This shaft hangs upright in a mower deck and turns the blade at 3,000 rpm. Datum: the underside of its ball bearing; up is positive.

- Bearing: 25 × 52 × 15, from 0 to 15. Its outer ring floats, so the shaft must locate the inner ring.
- Spacer from 15 to 93, pressing on that ring.
- Gearbox output: a hollow shaft of 25 mm bore with a keyway for an 8 mm key 45 long, from 93 to a shoulder at 157.5. An M10 screw comes down through it and reaches to 139.
- Blade hub: 25 mm bore, 8 mm key 28 long, from −10 down to −47. It must be held up at −10.
- Lip seal for a 30 mm shaft, from −7.8 to −0.8, with wet grit below it.

The torque peaks at 48 N m when the clutch slips. Should a knife break off, 4,300 N whirls round at −50 until the engine stops. 300 a year.

One collar, 30 mm in diameter and 10 mm long, does three jobs: the bearing rests on it, the hub stops against it and the seal runs on it. It must be hardened and ground against grit.

The shaft is turned from C45, 203.5 mm long. The bearing's seat is ground to 25.01 mm for a press fit; the rest is 24.98 mm, so that hub, spacer and gearbox slide on.

A lost knife bends it with 4,300 N × 57 mm = 245 N m at the bearing, or 160 MPa. Where the lower key seat ends, the 21 mm core sees about 170 MPa. Torsion adds under 30 MPa.

Both ends have M10 threads 22 mm deep. The upper one draws collar, bearing and spacer against the gearbox; the lower one clamps the hub. Each end stops 0.5 mm short, so the screws clamp the parts and not the shaft's end. The key seats are open at the ends.

The model, in build123d:

```python
"""Spindle, upright as in the mower. Its lower end is z = 0, so the bearing's underside, the brief's datum, lies at z = 46.5."""

import math
from functools import cache
from build123d import *

KEY_SEAT = {5: (5, 3, 2.3), 6: (6, 3.5, 2.8), 8: (7, 4, 3.3)}  # DIN 6885, by width: height, depth in shaft, depth in hub
SLIP = 0.02  # off a shaft that slides into a hub, and on a bore in which a bearing floats
BEARING_PRESS, SEAT_LEAD = 0.01, 1  # on a shaft that turns in a ball bearing: k5; the cone that leads on to that seat
LEAD = 0.5  # lead-in chamfers
SHAFT_D, COLLAR_D = 25, 30
CARRIER_BEARING = (25, 52, 15, 33.6)  # 6205
CARRIER_SEAT = 3
DRIVE_HUB = ((44, 18), (78, 29), (40, 37))  # barrel, flange, spigot: diameter and end
END_THREAD = 22  # depth of the M10 threads in the shafts' ends
DECK_Z = 150
SPINDLE_Z = (DECK_Z - 7 - DRIVE_HUB[2][1] + 0.5, DECK_Z - 7, DECK_Z + CARRIER_SEAT, 310)


def corner_arcs(corners, closed):
    """Lines through corners (point, radius), with an arc at each that has a radius."""
    ends = []
    for k, (here, radius) in enumerate(corners):
        if not radius:
            ends.append((here, None, here))
            continue
        back, on = (corners[k - 1][0] - here).normalized(), (corners[(k + 1) % len(corners)][0] - here).normalized()
        half = math.radians(back.get_angle(on)) / 2
        middle = here + (back + on).normalized() * (radius / math.sin(half) - radius)
        ends.append((here + back * (radius / math.tan(half)), middle, here + on * (radius / math.tan(half))))
    edges = []
    for k, (start, middle, end) in enumerate(ends):
        if middle is not None:
            edges.append(Edge.make_three_point_arc(start, middle, end))
        following = ends[(k + 1) % len(ends)][0]
        if (closed or k < len(ends) - 1) and (following - end).length > 1e-6:
            edges.append(Edge.make_line(end, following))
    return Wire(edges)


def outline(*corners):
    """A face through corners (x, y) or (x, y, radius)."""
    if sum(a[0] * b[1] - a[1] * b[0] for a, b in zip(corners, corners[1:] + corners[:1])) < 0:
        corners = corners[::-1]
    return Face(corner_arcs([(Vector(c[0], c[1]), c[2] if len(c) > 2 else 0) for c in corners], True))


def key_seat(width, shaft, start, end):
    """A round-ended key seat on the +x side of a shaft along z, from start to end."""
    face = outline(*[(y, z, width / 2) for y, z in ((-width / 2, start), (width / 2, start), (width / 2, end), (-width / 2, end))])
    return Solid.extrude(Plane.YZ.offset(shaft / 2 - KEY_SEAT[width][1]) * face, (shaft, 0, 0))


DOWN = (Align.CENTER, Align.CENTER, Align.MAX)
CUT_AWAY = Mode.SUBTRACT


def collared_shaft(stations, seats, bearing_first):
    """A 25 shaft with a collar for the seal, and a bearing pressed on before or after it: stations are its first end, the collar's faces and its last end."""
    a, b, c, d = (z - stations[0] for z in stations)
    r, fit, collar, wide = (SHAFT_D - SLIP) / 2, (SHAFT_D + BEARING_PRESS) / 2, COLLAR_D / 2, CARRIER_BEARING[2]
    before, after = ([(r, b - wide - SEAT_LEAD), (fit, b - wide), (fit, b)], [(r, c)]) if bearing_first else ([(r, b)], [(fit, c), (fit, c + wide), (r, c + wide + SEAT_LEAD)])
    with BuildPart() as shaft:
        with BuildSketch(Plane.XZ):
            add(outline((0, a), (r - 1, a), (r, a + 1), *before, (collar - LEAD, b), (collar, b + LEAD), (collar, c - LEAD), (collar - LEAD, c), *after, (r, d - 1), (r - 1, d), (0, d)))
        revolve(axis=Axis.Z)
        with Locations(Location((0, 0, d)), Location((0, 0, a), (180, 0, 0))):
            Cylinder(5, END_THREAD, align=DOWN, mode=CUT_AWAY)
            Cylinder(4.25, END_THREAD + 5, align=DOWN, mode=CUT_AWAY)
        for start, end in seats:
            add(key_seat(8, SHAFT_D, start, end), mode=CUT_AWAY)
    return shaft.part


SPINDLE_L = SPINDLE_Z[3] - SPINDLE_Z[0]
LONG_KEY, HUB_KEY = 45, 28
SPINDLE_SEATS = ((-8, HUB_KEY + 4.5), (SPINDLE_L - LONG_KEY - 4.5, SPINDLE_L + 8))


@cache
def make_spindle():
    return collared_shaft(SPINDLE_Z, SPINDLE_SEATS, False)


result = make_spindle()
```
